Fill a notch in the left cheek of a robot's nose and hold a side camera in it.

Positions are aft of the middle axle (minus is ahead), height above the road, and distance out from the centre plane. The notch has corners at (-126, 508), (-214, 508), (-176, 416) and (-126, 416), the last but one rounded at 9 mm. The nose's skin is 3.5 mm thick and its outer face lies 252.6 mm out at the lens, nearly flat, leaning in by 1° and drawing in by 1.4° towards the front. Behind the notch a side panel of the same thickness begins at -125; a white cover lies above 508.

The lens points straight out at (-150, 484). Its barrel is 14 mm across; its dome begins 9 mm ahead of the ears' seat, 12 mm across, and the tip stands 11.5 mm ahead. The ears are one plate, 38 mm high, 22 mm wide and 2.5 mm thick. Their screws, 2.9 mm self-tapping and 9.5 mm long, are 15 mm above and below. It sees 190°, so the skin must not shade it. Rain, sun; 100 a year.

One small piece has to match a leaning skin in front and seat a camera behind. At 100 a year a mould would not pay, so I sinter it in PA12 and paint it.

The front is flush with the nose, 0.5 mm clear of the notch's edges. Behind the skin a flange reaches 8 mm past the edges of the nose; it is bonded there and closes the gap.

The back is a flat plane 242 mm out. That leaves about 10.6 mm of depth at the lens, so with its ears on this plane the tip of the 11.5 mm camera would stand almost 1 mm proud. But the dome would begin 1.6 mm below the skin, and a fisheye takes in its widest rays near the dome's edge: the hole's rim would shade them, and the camera would miss its 190°. So the ears sit in a pocket 2 mm deep, 39 mm high and 23 mm wide, which brings the whole dome 0.4 mm clear of the skin. Then only the last few degrees of the view fall on the skin. Low in the picture the wheels, which reach 335 mm out, show from about 77° off the lens's axis. The barrel has a 14.5 mm hole. The ears screw into 2.3 mm pilot holes, so no nuts are needed. From the pocket's floor these go only 7.5 mm deep, 0.5 mm further than the screws, which leaves 0.8 mm in front of them.

A tongue, 35 mm high and 7 mm thick, reaches 13 mm behind the side panel and backs the seam there.

CAD program (CadQuery, mm):

```python
"""Left insert."""

import math
import cadquery as cq

SIDES = (-1, 1)  # right, left
TAPPING_PILOT = 2.3
BOND = 0.1
WALL = 3.5
GAP = 1
WAIST_Z = 258
HALF_W, CHEEK_X = 258, 251
NOSE_Y, NOSE_BOW = -414, 42
LEAN = 1
SEAM_Y = -126
STRIP_Z, STRIP_H = 495, 12
LID_Z = STRIP_Z + STRIP_H + GAP
INSERT = [(SEAM_Y + 20, LID_Z + 12), (-219, LID_Z + 12), (-176, 416), (SEAM_Y + 20, 416)]  # the dark insert's notch, y and z
SIDE_CAMERA_Y = -150
SIDE_CAMERA_Z = 484
INSERT_BACK_X = 242
LENS_HOLE = 14.5
EAR_X = 15
CAMERA_SEAT_X, EAR_POCKET = INSERT_BACK_X + 2, (23, 39)  # the floor of the ears' pocket, and its width and height


def slab(x, y, z):
    """A box given by its limits."""
    return cq.Workplane("XY", origin=(x[0], y[0], z[0])).box(x[1] - x[0], y[1] - y[0], z[1] - z[0], centered=False)


def cheek(inset=0.0):
    """All that lies under the flat left cheek, which leans in from the waist."""
    nose, kink = NOSE_Y + NOSE_BOW, SEAM_Y + 36
    along = cq.Vector(HALF_W - CHEEK_X, kink - nose, 0).normalized()
    out = cq.Vector(along.y, -along.x, 0)
    lean = math.radians(LEAN)
    normal = out * math.cos(lean) + cq.Vector(0, 0, math.sin(lean))
    origin = cq.Vector(CHEEK_X, nose, WAIST_Z) - out * inset
    return cq.Workplane(cq.Plane(origin, along, normal)).rect(1000, 1000).extrude(-60)


def insert_block(grow):
    """The insert's outline, grown and drawn out through the skin."""
    return (
        cq.Workplane("YZ", origin=(INSERT_BACK_X, 0, 0))
        .polyline(INSERT)
        .close()
        .offset2D(grow, "intersection")
        .extrude(30)
        .edges("|X")
        .edges("<Z")
        .edges("<Y")
        .fillet(9 + grow)
    )


def camera_insert():
    # the flange that is bonded behind the nose
    flange = insert_block(8).intersect(cheek(WALL).translate((-BOND, 0, 0)))
    piece = (
        flange.union(insert_block(-0.5).intersect(cheek()))
        .intersect(slab((INSERT_BACK_X, 300), (-600, SEAM_Y), (0, LID_Z - GAP / 2)))
        # a tongue behind the side panel
        .union(slab((INSERT_BACK_X, INSERT_BACK_X + 7), (SEAM_Y - 5, SEAM_Y + 14), (425, 460)))
    )
    back = cq.Workplane("YZ", origin=(INSERT_BACK_X, SIDE_CAMERA_Y, SIDE_CAMERA_Z))
    seat = cq.Workplane("YZ", origin=(CAMERA_SEAT_X, SIDE_CAMERA_Y, SIDE_CAMERA_Z))
    lens = back.circle(LENS_HOLE / 2).extrude(20)
    pocket = back.rect(*EAR_POCKET).extrude(CAMERA_SEAT_X - INSERT_BACK_X)  # it brings the camera's whole dome clear of the skin
    pilots = seat.pushPoints([(0, s * EAR_X) for s in SIDES]).circle(TAPPING_PILOT / 2).extrude(7.5)
    return piece.cut(lens).cut(pocket).cut(pilots)


result = camera_insert()
```
